Seven upright beams tie a cart's two girders together and carry the deck between them; 840 are needed a year. Sizes run from the cart's middle and down from the deck's underside. The girders' faces stand 615.4 mm to either side. Three rolled ribs, 25.4 mm thick and 152.4 deep, run along under the deck at −308, 0 and 308 mm, and must pass through unbroken. A flat bar, 152.4 × 25.4 mm, is welded on as the lower flange, with its top 413.5 mm down. Two 47.6 mm pipes pass at −230 and 0 mm, 253 mm down. A load's foot can press with 47 kN anywhere. The frame is welded upside down, and the beams are dropped over the loose ribs.

The ribs take most of the thought, because rolled bar varies and the beam has to drop over three at once. Each slot is 28.4 mm wide and 155.4 deep, 3 mm over the rib both ways. One flank stands at the rib's nominal face, so the rib is wedged against it and welded there. The slot mouths are clipped by 20 mm to lead the beam on, and the clipped outer corners pass the girder's welds.

The beam is weakest at the middle, where a slot and a pipe hole leave 204 of its 413 mm. A foot there gives 47 kN × 1.23 m / 4 = 14 kN m, about 76 MPa in 19.05 mm plate without the flange's help.

Laser-cut S235 gives slots and holes in one operation. The pipes have 54 mm holes, set 3.2 mm low so that each pipe rests on the deck's side. Two further holes of 120 mm lie at ±450 mm.

The part in build123d (millimetres):

```python
"""Cross beam. x runs across the cart from its middle, y up from the lowest point of the wheels' flanges; the deck's underside is at y = 557.95."""

from build123d import *

DECK_OVER_RAIL = 560
TREAD_R = 175
FLANGE_R = 192
AXLE_Z = FLANGE_R
DECK_Z = AXLE_Z - TREAD_R + DECK_OVER_RAIL
SIDES = ENDS = (-1, 1)
HEAVY = 19.05
UNDER = DECK_Z - HEAVY
WEB_X = 868
FLANGE_Z = 100
GIRDER_W = 224  # between the webs of the box girder, whose top flange is the deck
INNER_X = WEB_X - HEAVY - GIRDER_W
WEB_IN = INNER_X - HEAVY / 2
WEB_Z = FLANGE_Z + HEAVY
BEAM_HOLE_D, BEAM_HOLE_AT = 120, (450, 290)
RIB_H, RIB_T, RIB_XS = 152.4, 25.4, (-308, 0, 308)  # one flat bar gives the deck ribs and the cross beams' flanges
SLOT_PLAY, PIPE_HOLE, SNIPE = 3, 54, 20  # room for rolled bar and pipe in a weldment; clipped corners pass the fillets
CONDUIT_D = 47.625
CONDUIT_XS = (-230, 0)
CONDUIT_Z = 305
PIPE_DROP = (PIPE_HOLE - CONDUIT_D) / 2  # the frame is welded upside down, so each pipe lies on the deck's side of its holes


def beam_outline(low):
    """The slots drop loosely over the untacked ribs, which are then wedged against one flank and welded; their clipped mouths lead the beam on."""
    with BuildSketch() as sketch:
        with Locations((0, (low + UNDER) / 2)):
            Rectangle(2 * WEB_IN, UNDER - low)
        with Locations(*[(x + SLOT_PLAY / 2, UNDER) for x in RIB_XS]):
            Rectangle(RIB_T + SLOT_PLAY, 2 * (RIB_H + SLOT_PLAY), mode=Mode.SUBTRACT)
        chamfer(sketch.vertices().group_by(Axis.Y)[-1], SNIPE)
    return sketch.sketch


with BuildPart() as part:
    extrude(beam_outline(WEB_Z + RIB_T), HEAVY / 2, both=True)
    with Locations(*[(side * BEAM_HOLE_AT[0], BEAM_HOLE_AT[1]) for side in SIDES]):
        Hole(BEAM_HOLE_D / 2)
    with Locations(*[(x, CONDUIT_Z - PIPE_DROP) for x in CONDUIT_XS]):
        Hole(PIPE_HOLE / 2)

result = part.part
```
